Behind the tank of a spray drone, one piece must hold a 6 kg battery and three arm sockets, out in the wet. Take (x, y) from the drone's middle, x toward its left side, y toward the tail, and z from the arm axes. The battery, 198 x 102 mm, hangs at y 186 by a 212 mm wide head whose underside is at z 30; its plug stands at y 253, z -25. Two turn latches pivot at (±82, 119.5), z 68, and hold battery and tank, whose face at y 95 needs a stop. Beams 25 x 40 mm lie at x ±125.5, z -25, with M5 bolts at x ±120.5, y 143 and 197. These bolts pass through 10 mm bushes in the piece and hold the landing legs' seats against its underside at z -36. M5 screws enter the sockets from below at (±128, 325) and (±88, 318), leaning 8 degrees, and upright at (±13.5, 352) and (±13.5, 392). Each socket pulls with up to 1.8 kN. A board case sits at z -12 on screws at (±58, 280). M3 screws hold the battery's plug from below at (±14, 249.5). A hose tee hangs under the floor on a 2.9 mm screw at (-118, 128), and two leads pass down through the floor at (-83, 247) and (-1, 303). We build 2,000 yearly.

The battery sets the layout: a rectangular shaft through the floor, with walls from z -36 to z 30. The head rests on the rim. Two ribs on each wall guide the battery with 0.3 mm of play, and each has a 5 mm lead-in.

The tray is moulded in PA6-GF30 with a 3 mm floor and ribs below. Bushes line the socket holes; with 900 N on each they press with 900 / (8 x 7 mm) = 16 MPa, even without friction. The four leaning holes are drilled afterwards, since they would lock the piece in its tool.

The latch posts stand 93 mm above the floor. They are 16 mm thick, hollow, and tied to the walls on both sides; fins on them stop the latches after a quarter turn. Two more posts carry the board case.

Seven 7 mm drains let water out, one of them from the pocket between the latch posts. Four more closed pockets would fill 45 mm deep without a drain of their own: one on each side ahead of the side socket, and one on each side of the tail socket. Their drains are at (±119, 278) and (±45, 357), clear of the ribs below. A ledge stops the tank.

The part in build123d (millimetres):

```python
"""Rear tray."""

import math
from build123d import *

ARM_Z = 515  # arm axes above the floor; body pieces count their heights from here
ROTOR_CIRCLE = 860  # radius of the regular hexagon of motors
SWEEP = 10  # side arms, away from the cross axis
REAR_ARM, FRONT_ARM, CENTRE_ARM = 583, 519, 425  # fold pivot to motor
REAR_LEAN = 8  # the rear hinges lean, so that these arms fold up past the front pair
DRAFT, LEAST_DRAFT = 1.0, 0.6
ARMS = [
    ("rear right", -30, -SWEEP, REAR_ARM, REAR_LEAN, 1, 113),
    ("rear left", 210, 180 + SWEEP, REAR_ARM, 180 - REAR_LEAN, 1, 84),
    ("front right", 30, SWEEP, FRONT_ARM, 180, -1, -12),
    ("front left", 150, 180 - SWEEP, FRONT_ARM, 0, -1, 65),
    ("nose", 90, 90, CENTRE_ARM, -90, 1, 90),
    ("tail", -90, -90, CENTRE_ARM, -90, -1, 10),
]
REAR_ARMS = (0, 1, 5)
TRAY_HALF, TRAY_START, TRAY_TIP = 141, 105, 401
RIB_BOTTOM, FLOOR_UNDER, FLOOR_TOP, WALL_TOP = -36, -28, -25, 20
TRAY_WALL, TRAY_RIB = 3.0, 2.2
FLANK = 30.5  # side arm's axis to the outside of the walls beside its socket
WAIST_X, TIP_HALF = 121, 56
KNEE_X = 106  # the wall beside a socket turns here to meet the rim squarely
SWING_HALF = 25.5  # room for the nose or tail arm as it folds down
WING_X = 197
CROSS_WALL = 268
UNDER_RIBS_X, UNDER_RIBS_Y = (-101, -62, -24, 24, 62, 101), (126, 170, 215, 256, 292, 342, 372)
BAY_HALF = 108
RADAR_WAY, LAMP_WAY, CABLE_HOLE_D = (-83, 247), (-1, 303), 7  # leads leave the rear tray here
DRAINS = [(s * x, y) for x, y in ((42, 266), (119, 278), (45, 357)) for s in (1, -1)] + [(0, 117)]  # in the rear tray's floor; the last five in closed pockets: ahead of the side sockets, beside the tail socket, between the latches' posts
INSERT_D, INSERT_L = 4, 6
BEAM_X = 125.5
BEAM_W = 25
BOLT_X = 120.5
BOLT_SLEEVE = 10
LIMITER_D, KNURL = 8, 0.1  # bushes under the sockets' screws; a knurled bush is so much larger than its hole
LIMITER_HOLE = LIMITER_D - KNURL
SOCKET_HALF = 21
SOCKET_WEBS = (-43, -83)
SIDE_SCREW_Y = -8
RIM_SCREW_Z = 13.5
TEE_LUG = -12
LEG_Y = 170
SEAT_BOLTS = (-27, 27)
TANK_STOP, TANK_STOP_HALF = 95.7, 86  # a ledge stops the tank's belly
BATTERY_W = 198
BATTERY_D = 102
BATTERY_Y = 186
BATTERY_SEAT = 30
BATTERY_TOP = 68
PLUG_Y = 253
PLUG_SCREWS = (-14, 14)
GUIDE_GAP, GUIDES_X, GUIDES_Y = 0.3, (-70, 70), (-35, 35)  # ribs in the bay guide the battery
LATCHES = [(s * 82, 119.5) for s in (1, -1)]
LATCH_Z = BATTERY_TOP + 0.3
LATCH_DISC = 22
LATCH_POST = 16
LATCH_FIN = 4
LATCH_INSERT = (6, 10)
REAR_TEE = (-118, 116, 180)  # the hose tee between tank and battery: place and heading
SPLITTER_Y = 294
SPLITTER_Z = -6
CASE_WALL = 2
CASE_FLOOR = -4
SPLITTER_SCREWS = [(s * 58, -14) for s in (1, -1)]
ADD, CUT, KEEP = Mode.ADD, Mode.SUBTRACT, Mode.INTERSECT
ALONG_X = Plane.YZ


def sin(degrees):
    return math.sin(math.radians(degrees))


def cos(degrees):
    return math.cos(math.radians(degrees))


def tan(degrees):
    return math.tan(math.radians(degrees))


def outline(points, radius=0):
    with BuildSketch() as sketch:
        Polygon(*points, align=None)
        if radius:
            fillet(sketch.vertices(), radius)
    return sketch.face()


def oblong(x0, x1, y0, y1, radius=0):
    return outline([(x0, y0), (x1, y0), (x1, y1), (x0, y1)], radius)


def both_sides(half):
    return [*half, *((-x, y) for x, y in reversed(half))]


def inset(points, by):
    """An anticlockwise polygon with every side moved inward."""
    moved = []
    for before, corner, after in zip(points[-1:] + points, points, points[1:] + points[:1]):
        a, b = ((Vector(q) - Vector(p)).normalized().rotate(Axis.Z, 90) for p, q in ((before, corner), (corner, after)))
        moved.append(tuple(Vector(corner) + (a + b) * (by / (1 + a.dot(b))))[:2])
    return moved


def pad(faces, start, end, draft=0, on=Plane.XY, mode=ADD):
    """Extrudes sketches from start to end along the plane's normal; with draft they narrow toward the end."""
    solids, height = [], (0, 0, abs(end - start))
    for face in faces if isinstance(faces, list) else [faces]:
        solid = Solid.extrude_taper(face, height, draft) if draft else Solid.extrude(face, height)
        solids.append(on.offset(start).location * (solid if solid.center().Z * (end - start) > 0 else solid.mirror(Plane.XY)))
    add(solids, mode=mode)


def pegs(places, start, end, d, draft=0, on=Plane.XY, mode=ADD):
    """Round bosses, or holes, of diameter d at the start."""
    length, solids = abs(end - start), []
    for u, v in places:
        foot = Plane(on.from_local_coords((u, v, start)), on.x_dir, on.z_dir * math.copysign(1, end - start))
        solids.append(Solid.make_cone(d / 2, d / 2 - length * tan(draft), length, foot) if draft else Solid.make_cylinder(d / 2, length, foot))
    add(solids, mode=mode)


def strip(p, q, width):
    side = (Vector(q) - Vector(p)).normalized().rotate(Axis.Z, 90) * (width / 2)
    return outline([tuple(v)[:2] for v in (Vector(p) - side, Vector(q) - side, Vector(q) + side, Vector(p) + side)])


def turned(profile, on=Plane.XY, mode=ADD):
    """Revolves (radius, height) points about the plane's normal."""
    add(on.location * Solid.revolve(Plane.XZ.location * outline(profile), 360, Axis.Z), mode=mode)


def hole(at, along, d, depth, **more):
    return {"at": list(at), "along": list(along), "d": d, "depth": depth, **more}


def drilled(holes):
    """Jig-drilled holes, with the drill's point; a tapped length stands at the thread's major diameter."""
    for h in holes:
        r, depth = h.get("ream", h["d"]) / 2, h["depth"]
        mouth = [(h["tap"] / 2, -0.5), (h["tap"] / 2, h["tap_depth"]), (r, h["tap_depth"])] if "tap" in h else [(r, -0.5)]
        if "countersink" in h:
            mouth = [(h["countersink"] / 2 + 0.5, -0.5), (r, h["countersink"] / 2 - r)]
        drill, half_angle = h["d"] / 2, h.get("angle", 118) / 2
        step = [(r, depth)] if "ream" in h else []
        point = [*step, (drill, depth), (0, depth + drill * cos(half_angle) / sin(half_angle))]
        turned([(0, -0.5), *mouth, *point], Plane(h["at"], z_dir=h["along"]), CUT)


def spot(place, *point):
    return tuple(round(v, 3) for v in (place * Pos(*point)).position)


def way(place, *direction):
    return tuple(round(v, 5) for v in (place * Pos(*direction)).position - place.position)


BODY = Pos(0, 0, ARM_Z)
REAR = BODY * Rot(0, 0, 180)
FLIP = Rot(180, 0, 0)
MOTORS = [BODY * Pos(ROTOR_CIRCLE * cos(a[1]), ROTOR_CIRCLE * sin(a[1])) * Rot(0, 0, a[2]) for a in ARMS]
LEVELS = [m * Pos(-a[3], 0, 0) for m, a in zip(MOTORS, ARMS)]
FOLDS = [p * Rot(a[4], 0, 0) for p, a in zip(LEVELS, ARMS)]
UPRIGHT = [f * FLIP if a[4] > 90 else f for f, a in zip(FOLDS, ARMS)]  # bolt heads on top
SOCKET_SCREWS = [[f * Pos(x, SIDE_SCREW_Y) * (FLIP if a[4] < 90 else Pos()) * Pos(0, 0, -FLOOR_UNDER) for x in SOCKET_WEBS] for f, a in zip(FOLDS[:4], ARMS)]
SOCKET_SCREWS += [[f * Pos(x, -FLOOR_UNDER, s * RIM_SCREW_Z) * Rot(-90, 0, 0) for x in SOCKET_WEBS for s in (1, -1)] for f in FOLDS[4:]]
BEAM_BOLTS = [(s * BOLT_X, LEG_Y + y) for s in (1, -1) for y in SEAT_BOLTS]


def side_y(x):
    """The axis of a side arm, seen from above."""
    return ROTOR_CIRCLE * sin(30) - (ROTOR_CIRCLE * cos(30) - abs(x)) * tan(SWEEP)


def tray_rim(wings):
    wing = [(TRAY_HALF, side_y(TRAY_HALF) - FLANK), (WING_X - 2, side_y(WING_X - 2) - FLANK), (WING_X - 5, side_y(WING_X - 5) + FLANK)] if wings else [(TRAY_HALF, side_y(TRAY_HALF) + FLANK)]
    return both_sides([(TRAY_HALF, TRAY_START), *wing, (WAIST_X, side_y(WAIST_X) + FLANK), (TIP_HALF, TRAY_TIP)])


def ring_wall(points, start, end, thick):
    """A closed wall inside the polygon, drafted on both faces from the start."""
    lean = abs(end - start) * tan(LEAST_DRAFT)
    with BuildPart() as wall:
        pad(outline(points), start, end, LEAST_DRAFT)
        pad(outline(inset(points, thick - lean)), end, start, LEAST_DRAFT, mode=CUT)
    return wall.part


def box_points(half, y0, y1):
    return both_sides([(half, y0), (half, y1)])


def under_ribs(keep_clear=None):
    """The grid of ribs under the floor, with its rim."""
    rim = tray_rim(False)
    with BuildPart() as grid:
        pad([strip((x, 0), (x, TRAY_TIP), TRAY_RIB) for x in UNDER_RIBS_X] + [strip((-TRAY_HALF, y), (TRAY_HALF, y), TRAY_RIB) for y in UNDER_RIBS_Y], FLOOR_UNDER, RIB_BOTTOM, DRAFT)
        pad(outline(inset(rim, 1)), FLOOR_UNDER, RIB_BOTTOM, mode=KEEP)
        if keep_clear:
            pad(keep_clear, FLOOR_UNDER, RIB_BOTTOM, mode=CUT)
        add(ring_wall(rim, FLOOR_UNDER, RIB_BOTTOM, 2.4))
    return grid.part


def in_tray(place, tray):
    return tray.inverse() * place


def tee_screw(x, y, heading):
    return x - TEE_LUG * sin(heading), y + TEE_LUG * cos(heading)


def screw_bosses(places, screw, depth=9):
    """Blind bosses under the floor for thread-forming screws from below."""
    pegs(places, FLOOR_UNDER, RIB_BOTTOM, 2.4 * screw, DRAFT)
    if RIB_BOTTOM + depth + 2 > FLOOR_TOP:
        pegs(places, FLOOR_TOP, RIB_BOTTOM + depth + 2.5, 1.8 * screw, DRAFT)
    pegs(places, RIB_BOTTOM, RIB_BOTTOM + depth, round(0.8 * screw, 1), mode=CUT)


def insert_posts(places, top):
    """Hollow posts on the floor, each with the hole for a threaded insert."""
    pegs(places, FLOOR_TOP, top, 10.4, LEAST_DRAFT)
    pegs(places, FLOOR_UNDER, top - INSERT_L - 4, 5.6, LEAST_DRAFT, mode=CUT)
    pegs(places, top, top - INSERT_L - 1.5, INSERT_D, mode=CUT)


def tray_shell(wings, tray, arms):
    """Floor, walls, the tank's stop, and the seats of three sockets and two beams."""
    rim = tray_rim(wings)
    pad(outline(rim), FLOOR_UNDER, FLOOR_TOP)
    add(ring_wall(rim, FLOOR_TOP, WALL_TOP, TRAY_WALL - 0.1))
    walls = []
    for s in (1, -1):
        beside = lambda x, side: (s * x, side_y(x) + side * (FLANK - TRAY_WALL / 2 - 0.2))
        centre = s * (SWING_HALF + TRAY_WALL / 2)
        knee = beside(KNEE_X, 1)
        pegs([knee], FLOOR_TOP, WALL_TOP, TRAY_WALL + 0.4, LEAST_DRAFT)
        walls += [(knee, beside(SWING_HALF + 1, 1)), (knee, (knee[0] + s * 6.8, knee[1] + 8.8)), ((centre, side_y(SWING_HALF) + FLANK - 3.5), (centre, TRAY_TIP - 1)),
                  (beside(TRAY_HALF - 1, -1), beside(97, -1)), ((s * 98, side_y(97) - FLANK + 3), (s * 98, CROSS_WALL - 1))]
    walls += [((s * (TRAY_HALF - 1), CROSS_WALL - 1.7), (s * (BAY_HALF - 1 if wings else 96.5), CROSS_WALL - 1.7)) for s in (1, -1)]
    pad([strip(p, q, TRAY_WALL) for p, q in walls], FLOOR_TOP, WALL_TOP, LEAST_DRAFT)
    # ways for the beams and the sockets through the walls
    pad([oblong(s * (BEAM_X - BEAM_W / 2 - 0.8), s * (BEAM_X + BEAM_W / 2 + 0.7), TRAY_START - 2, TRAY_START + 6) for s in (1, -1)], WALL_TOP + 1, FLOOR_TOP, LEAST_DRAFT, mode=CUT)
    pad(oblong(-SOCKET_HALF - 1.2, SOCKET_HALF + 1.2, TRAY_TIP - 6, TRAY_TIP + 3), WALL_TOP + 1, FLOOR_TOP, LEAST_DRAFT, mode=CUT)
    for k in arms[:2]:
        level, fold = in_tray(LEVELS[k], tray), in_tray(UPRIGHT[k], tray)
        pad(oblong(SOCKET_WEBS[0] - 8, 0, -26.6, 26.6), WALL_TOP + 1, FLOOR_TOP, LEAST_DRAFT, Plane(level), CUT)
        with BuildPart() as seat:
            pad([oblong(x - 1.4, x + 1.4, -20, 20) for x in SOCKET_WEBS], FLOOR_TOP, FLOOR_TOP + 9, DRAFT, Plane(level))
            pegs([spot(in_tray(s, tray), 0, 0, -4)[:2] for s in SOCKET_SCREWS[k]], FLOOR_TOP, FLOOR_TOP + 9, 13, DRAFT)
            split(bisect_by=Plane(fold).offset(-SOCKET_HALF), keep=Keep.BOTTOM)
        add(seat.part)
    centre = [spot(in_tray(s, tray), 0, 0, 0)[:2] for s in SOCKET_SCREWS[arms[2]]]
    pegs(centre, FLOOR_TOP, -SOCKET_HALF, 12.5, DRAFT)
    pegs(centre, FLOOR_UNDER, -SOCKET_HALF, LIMITER_HOLE, mode=CUT)
    pegs(BEAM_BOLTS, FLOOR_UNDER, RIB_BOTTOM, BOLT_SLEEVE + 7, DRAFT)
    pegs(BEAM_BOLTS, RIB_BOTTOM, FLOOR_TOP, BOLT_SLEEVE - KNURL, mode=CUT)
    # the tank's stop: a ledge with a lead-in, on a skirt and ribs
    pad(outline([(TANK_STOP, FLOOR_UNDER), (TRAY_START + 1, FLOOR_UNDER), (TRAY_START + 1, FLOOR_TOP), (TANK_STOP + 2.5, FLOOR_TOP)]), -TANK_STOP_HALF, TANK_STOP_HALF, on=ALONG_X)
    ribs = [strip((x, TANK_STOP + 1), (x, TRAY_START + 1.5), TRAY_RIB) for x in range(-80, 81, 32)]
    pad([oblong(-TANK_STOP_HALF, TANK_STOP_HALF, TANK_STOP, TANK_STOP + TRAY_WALL), *ribs], FLOOR_UNDER, RIB_BOTTOM, DRAFT)


REAR_TRAY_HOLES = [hole(spot(in_tray(s, REAR), 0, 0, 0), way(in_tray(s, REAR), 0, 0, -1), LIMITER_HOLE, 8) for k in (0, 1) for s in SOCKET_SCREWS[k]]
BATTERY_BAY = box_points(BATTERY_W / 2 + 4, BATTERY_Y - BATTERY_D / 2 - 4, BATTERY_Y + BATTERY_D / 2 + 4)


def battery_guides():
    """Upright ribs on the bay's four walls, each with a lead-in at the rim."""
    for turn, half, places in ((0, BATTERY_D / 2, GUIDES_X), (180, BATTERY_D / 2, GUIDES_X), (90, BATTERY_W / 2, GUIDES_Y), (270, BATTERY_W / 2, GUIDES_Y)):
        rib = outline([(half + GUIDE_GAP, RIB_BOTTOM), (half + 2, RIB_BOTTOM), (half + 2, BATTERY_SEAT), (half + GUIDE_GAP, BATTERY_SEAT - 5)])
        for u in places:
            pad(rib, u - 1.5, u + 1.5, on=Plane(Pos(0, BATTERY_Y) * Rot(0, 0, turn) * ALONG_X.location))


def latch_posts():
    """Hollow, tied to the walls on both sides, with two fins that stop the latch."""
    bay = BATTERY_BAY[0][1]
    pegs(LATCHES, FLOOR_TOP, LATCH_Z, LATCH_POST, LEAST_DRAFT)
    pad([strip((x - LATCH_DISC / 2, y), (x + LATCH_DISC / 2, y), LATCH_FIN) for x, y in LATCHES], FLOOR_TOP, LATCH_Z - 0.5, LEAST_DRAFT)
    pad([strip((x, TRAY_START + 1), (x, bay + 2), TRAY_WALL) for x, _ in LATCHES], FLOOR_TOP, WALL_TOP - 1, LEAST_DRAFT)
    pegs(LATCHES, FLOOR_UNDER, LATCH_Z - LATCH_INSERT[1] - 4, LATCH_POST - 2 * TRAY_WALL, LEAST_DRAFT, mode=CUT)
    pegs(LATCHES, LATCH_Z, LATCH_Z - LATCH_INSERT[1] - 1.5, LATCH_INSERT[0], mode=CUT)


machined = True

with BuildPart() as tray:
    tray_shell(False, REAR, REAR_ARMS)
    add(under_ribs(outline(inset(BATTERY_BAY, 1))))
    add([ring_wall(BATTERY_BAY, FLOOR_TOP, BATTERY_SEAT, 3.2), ring_wall(BATTERY_BAY, FLOOR_UNDER, RIB_BOTTOM, 3.2)])
    pad(outline(inset(BATTERY_BAY, 3.2)), FLOOR_UNDER, FLOOR_TOP, mode=CUT)
    for screw in (in_tray(s, REAR) for k in (0, 1) for s in SOCKET_SCREWS[k]):
        with BuildPart():  # a leaning seat for the screw's head
            pegs([spot(screw, 0, 0, 0)[:2]], FLOOR_UNDER, FLOOR_UNDER - 3, 13, DRAFT)
            split(bisect_by=Plane(screw), keep=Keep.BOTTOM)
        pegs([spot(screw, 0, 0, -3.5)[:2]], RIB_BOTTOM, 0, 6, mode=CUT)
    screw_bosses([tee_screw(*REAR_TEE)], 2.9)
    battery_guides()
    latch_posts()
    under_case = SPLITTER_Z + CASE_FLOOR - CASE_WALL
    insert_posts([(x, SPLITTER_Y + y) for x, y in SPLITTER_SCREWS], under_case)
    pad(strip((-40, SPLITTER_Y + 17), (40, SPLITTER_Y + 17), TRAY_RIB), FLOOR_TOP, under_case, DRAFT)
    pegs([(x, PLUG_Y - 3.5) for x in PLUG_SCREWS], FLOOR_UNDER, FLOOR_TOP, 3.4, mode=CUT)
    pegs([RADAR_WAY, LAMP_WAY, *DRAINS], FLOOR_UNDER, FLOOR_TOP, CABLE_HOLE_D, mode=CUT)
    if machined:
        drilled(REAR_TRAY_HOLES)

result = tray.part
```
